- Between eight power transistors and an aluminium heat sink, something must pass 30 W of heat and no current. The transistors' metal backs are live, at up to 56 V and at different potentials.
- Datum: middle of the row of transistor screws, on the sink's flat top; x along the row, y away from the transistors' legs.
- Screws: eight M3 at y = 0, x = ±10, ±30, ±50, ±70. They clamp the transistors down through this part into the sink.
- Transistors: each case covers 15.9 mm in x, centred on its screw, and y from -14.9 to 6.1.
- A thermistor's ring lug, 7 mm across, is screwed to the sink at (83, -18) with M3. This part may reach under the lug's rim, but not to its screw.
- The sink reaches about 61 C.
- One per controller, 1,500 controllers a year.

Heat has to cross where current must not, under eight cases in one row. I use one sheet of ceramic-filled silicone for all eight, cut on a steel-rule die, so it is laid once instead of eight times.

- **Thickness, 0.3 mm.** At an assumed 1 W/mK, an average transistor's 30 / 8 = 3.75 W across the bare metal of its back, about 200 mm² of the case's 334, costs 3.75 x 0.0003 / 0.0002 = 5.6 K.
- **Outline, 162 x 27 mm.** It reaches at least 2.6 mm beyond the cases on every side, which keeps their live backs away from uncovered aluminium.
- **Eight 3.4 mm holes** pass the M3 screws with 0.2 mm all round. The screws also locate the sheet.

The holes lie 4 mm off the centreline, because the cases do. Turned round, the sheet still fits the screws but leaves 5.4 mm of each case uncovered, so assembly must check which way it lies.

One corner reaches about 1.5 mm under the thermistor's lug, 0.6 mm clear of its screw. How well the lug then touches the sink is to be tested.

The model, in build123d:

```python
"""Thermal pad. The origin is the middle of the sink's top, so the brief's y = 0, the row of screws, is y = 9 here."""

from build123d import *

CLEAR = {3: 3.4, 4: 4.5}  # clearance holes by thread
FIN_PITCH = 9
DEVICES = [(20 * (k - 3.5), FIN_PITCH) for k in range(8)]  # screws of the TO-247 cases
PAD, PAD_T, PAD_AT = (162, 27), 0.3, (0, 5)
UP = (Align.CENTER, Align.CENTER, Align.MIN)


def holes(d, places, depth=None):
    with Locations(*places):
        Hole(d / 2, depth)


with BuildPart() as pad:
    with Locations(PAD_AT):
        Box(*PAD, PAD_T, align=UP)
    holes(CLEAR[3], DEVICES)

result = pad.part
```
